Each drive wheel of our robot vacuum hangs on an arm that swings 29° about a pin. Please design that pin.

Measure along it from the arm's inner face, outward positive. The arm is plastic and bears on the pin from 0 to 3 and from 14.9 to 16.7 mm, in bores of 3.1 mm. The chassis holds the pin in 3.1 mm bores too, in a lug from −3.5 to −0.4 and a wall from 17.6 to 19.4. Outside that wall there is free space, where a cover stops the pin at 20.7. Beyond 23 mm stands the chassis' outer wall, with a 4.8 mm hole that the pin has to pass. Inward, there is free room to −15. The pin is put in from outside by hand, and for service a rod pushes it out again from the inner end. The worst load is 40 N on the inner arm bearing. Damp dust gets there. 60,000 a year.

A plain pin with a small head, 60,000 times a year, is work for a cold header: one blow on C10C wire, without cutting. It is left bare, so whether damp dust rusts it tight is to be tested.

The shank is 3.04 mm, so it has 0.06 mm of play in every bore: it goes in by hand and the arm swings freely on it. The load of 40 N acts about 3.5 mm from the middle of the chassis lug, so the bending moment is at most 140 N mm. The section modulus is 2.76 mm³, which gives 51 MPa, far below what the steel bears.

The head is 4.4 mm across and 1 mm thick, so it passes the 4.8 mm hole but not the 3.1 mm bore. It lies just outside the bored wall, from 19.5 to 20.5, and the cover leaves it 0.2 mm. The shank runs inward to −7.5, past the lug, and that end has a 0.3 mm chamfer to find the bores.

The part in build123d (millimetres):

```python
"""Pivot pin."""

from functools import cache
from build123d import *

PIVOT_BORE = 3.1
PIVOT_STEPS = [(PIVOT_BORE - 0.06, -7.5, 19.5), (4.4, 19.5, 20.5)]  # the loose pin, which the wheel housing keeps in: diameter, from, to


def poly(points, r=0):
    turn = sum(a[0] * b[1] - a[1] * b[0] for a, b in zip(points, [*points[1:], points[0]]))
    face = Face(Wire.make_polygon(points if turn > 0 else points[::-1]))
    return face.fillet_2d(r, face.vertices()) if r else face


def turned(section, at=(0, 0)):
    """A section (r, z) revolved about an upright axis."""
    return Pos(*at) * Rot(0, 0, 100) * Solid.revolve(Plane.XZ.location * section, 360, Axis.Z)


def stepped(steps):
    return [(0, steps[0][1]), *(p for d, z0, z1 in steps for p in ((d / 2, z0), (d / 2, z1))), (0, steps[-1][2])]


@cache
def make_pivot_pin():
    with BuildPart() as pin:
        add(turned(poly(stepped(PIVOT_STEPS))))
        chamfer(pin.edges().group_by(Axis.Z)[0], 0.3)
    return pin.part


result = make_pivot_pin()
```
